An operator walks a 325 kg driven cart by its tiller and needs something to hold on each side of the tiller's tube. That tube is steel, 50 mm in diameter. Along its axis it is straight from 0 to 100 mm, and below 0 it curves away with a 665 mm radius, square to the plane in which the handles lie. A plastic grip covers it from −8 mm upward, with a 28 mm side hole at 82 mm through which a handle can reach the tube. A gloved hand must fit inside, at least 100 mm along the tube and 80 mm out from it. One hand pulls with up to 300 N in any direction. Used indoors; with two on each cart, 600 a year.

A closed loop gives the hand a bar parallel to the tiller and has no free end to catch clothing. Its two legs meet the tube at 82 mm, through the grip's hole, and at −62 mm, below the grip. That leaves 122 mm between the legs and 104 mm between tube and bar.

It is bent from 22 mm tube with a 2 mm wall, thick enough to hold and to weld. If one leg took all 300 N at 115 mm from the tiller's face, it would see 34.5 Nm, or 60 MPa on 577 mm³, so S235 is ample. Both bends have a 45 mm radius, about twice the tube's diameter, so one bending tool makes both.

The ends are notched to the tiller's 25 mm radius. Cutting them square would be quicker, but against a round tube this leaves gaps beside the crest, up to 2.6 mm at the upper leg and about 4 mm at the lower one, which the weld must fill. That is up to twice the 2 mm wall: the weld would burn through or hold poorly, and the operator's pull hangs on it. So each leg is bent 3 mm longer than it is at the crest, and the notch, 2.6 mm deep (25 − √(25² − 11²)), takes off the whole square end. The loop is welded on slightly tilted, with its lower leg 2.9 mm to the side (62² / (2 × 665)), where the curved tiller has its crest; both loops stay alike. There the tiller still leans 4° to the notch, which leaves a gap of about 0.4 mm at most, a fifth of the wall.

The part in OpenSCAD (millimetres):

```openscad
// Handle loop.

$fn = 144;

TILLER_D = 50;
LOOP_D = 22;
LOOP_AT = [-62, 82];
LOOP_HALF = 140;
LOOP_R = 45;
LOOP_WALL = 2;
LEG_END = TILLER_D / 2 - 3;  // before notching; the notch is 2.6 deep
eps = 0.1;

// Rod along the loop's centre line, with its legs ending at y = leg_end.
module bent(diameter, leg_end) {
    r = diameter / 2;
    steps = $fn / 4;
    bend_y = LOOP_HALF - LOOP_R;
    low_z = LOOP_AT[0] + LOOP_R;
    high_z = LOOP_AT[1] - LOOP_R;

    // each section: y and z of the point it turns about, and its angle
    sections = concat(
        [[leg_end, low_z, -90]],
        [for (i = [0 : steps]) [bend_y, low_z, -90 + 90 * i / steps]],
        [for (i = [0 : steps]) [bend_y, high_z, 90 * i / steps]],
        [[leg_end, high_z, 90]]
    );
    last = (len(sections) - 1) * $fn;

    polyhedron(
        points = [
            for (s = sections, i = [0 : $fn - 1])
                let (t = 360 * i / $fn, d = LOOP_R + r * sin(t))
                [r * cos(t), s[0] + d * cos(s[2]), s[1] + d * sin(s[2])]
        ],
        faces = concat(
            [[for (i = [0 : $fn - 1]) i]],
            [for (k = [0 : len(sections) - 2], i = [0 : $fn - 1])
                let (a = k * $fn + i, b = k * $fn + (i + 1) % $fn)
                [b, a, a + $fn, b + $fn]],
            [[for (i = [$fn - 1 : -1 : 0]) last + i]]
        ),
        convexity = 4
    );
}

difference() {
    bent(LOOP_D, LEG_END);
    bent(LOOP_D - 2 * LOOP_WALL, LEG_END - eps);
    cylinder(d = TILLER_D, h = 2 * LOOP_HALF, center = true);  // notches both legs to fit the tiller
}
```
